Each of a drone's two tail panels has six equal ribs between its skins. In mm, x aft from the leading edge, on the chord line:

- Skins: 0.8 thick, over a symmetrical section of 305 chord, 11.2% thick. A 0.4 laminate strip laps the nose seam inside, back to x 15.
- The fixed part ends at a wall at x 236; the control surface lies behind it. A second 0.4 laminate strip laps the seam inside this wall, forward to x 235.
- Two carbon spars pass through: 16 diameter at x 76 and 8 diameter at x 215. Both are bonded.
- A servo lead with its plug is threaded through at x 104; the fitting at the panel's foot has a 14 hole there.
- The servo's frame is bonded by its edges, 90 long and 3 thick, between the two middle ribs, from x 115 to 204 and within 7 of the chord line. The servo pulls its pushrod with up to 120 N, 35 from the frame.
- Air load at full deflection and 130 km/h: about 20 N a rib.
- Far aft on the aircraft, so keep it light. 1,200 a year.

Twenty newtons on a rib 33 mm deep is next to nothing. The servo pulls harder on the two middle ribs: 120 N at 35 mm is 4.2 N m. Even if one rib took it all, its glue line of 90 x 3 mm to the frame would see about 1.1 MPa, which is little for epoxy. So thickness is set by handling and by glue area on the skins. Birch plywood of 3 mm gives both and is cut complete on the laser.

The outline lies 0.1 mm inside the skins for epoxy. At the nose, back to x 17, it steps in to 1.5 mm under the outer surface, which clears the laminate strip. It stops at x 234, which leaves 2 mm for the wall that ends the fixed part and the strip inside it.

Spar holes are 16.3 and 8.3 mm, a bonding fit. The lead has a 14 mm hole like the one at the panel's foot, so a plug that enters there passes every rib. It leaves 13 mm of wood to the main spar. An 18 mm hole at x 40 takes out weight and keeps about 5 mm of wood to each skin. From x 111 to 211 the wood stays whole, for the servo's frame.

The part in CadQuery (millimetres):

```python
"""Tail rib."""

import math
import cadquery as cq

BOND = 0.1
RIB = 3
FLAP_CHORD = 68
HINGE_GAP = 0.75
TAIL_CHORD = 305
TAIL_FOIL = (0, 0.112, 1.4)
TAIL_WALL = 0.8
TAIL_SPARS = [(76, 16, 13), (215, 8, 5)]
TAIL_CABLE_X = 104


def foil_height(u, way, chord, foil):
    """The upper (way 1) or lower (-1) face of a four-digit NACA section with a blunt trailing edge, at the share u of its chord."""
    camber, thick, edge = foil
    mean = camber * (u * (0.8 - u) / 0.16 if u < 0.4 else (0.2 + 0.8 * u - u * u) / 0.36)
    half = 5 * thick * (0.2969 * u ** 0.5 - 0.126 * u - 0.3516 * u ** 2 + 0.2843 * u ** 3 - 0.1036 * u ** 4)
    return chord * (mean + way * half) + way * edge * u


def foil_point(chord, foil, way, root, depth=0):
    """A point (x, z) depth under one face of a section; root is the square root of its share of the chord."""
    face = lambda s: cq.Vector(s * s * chord, foil_height(s * s, way, chord, foil))
    along = (face(root + 1e-4) - face(root - 1e-4)).normalized()
    return face(root) + cq.Vector(along.y, -along.x) * (way * depth)


def foil_points(chord, foil, way, depth=0, end=None):
    """One face of a section as (x, z) from the nose back, depth under the skin."""
    last = math.sqrt(((end or chord) - depth) / chord)
    return [cq.Vector(depth, 0), *(foil_point(chord, foil, way, last * k / 18, depth) for k in range(1, 19))]


def foil_wire(chord, foil, depth=0, end=None):
    upper, lower = (foil_points(chord, foil, way, depth, end) for way in (1, -1))
    steps = list(range(len(upper)))
    return (
        cq.Workplane("XY")
        .spline(upper, parameters=steps)
        .lineTo(lower[-1].x, lower[-1].y)
        .spline(lower[::-1], parameters=steps)
        .wire()
    )


COVE_X = TAIL_CHORD - FLAP_CHORD - HINGE_GAP
TAIL_STRIP = 0.4
TAIL_STRIP_SHARE = 0.05

section = lambda depth: foil_wire(TAIL_CHORD, TAIL_FOIL, depth, end=COVE_X - 1)

rib = section(TAIL_WALL + BOND)
for x, d in (*((x, d + 0.3) for x, d, _ in TAIL_SPARS), (TAIL_CABLE_X, 14), (40, 18)):
    rib = rib.moveTo(x, 0).circle(d / 2)
rib = rib.extrude(RIB / 2, both=True)

# room for the strip around the nose
strip = (
    cq.Workplane("XY")
    .box(2 * TAIL_STRIP_SHARE * TAIL_CHORD + 4, 60, RIB)
    .cut(section(TAIL_WALL + TAIL_STRIP + 3 * BOND).extrude(RIB / 2, both=True))
)

result = rib.cut(strip)
```
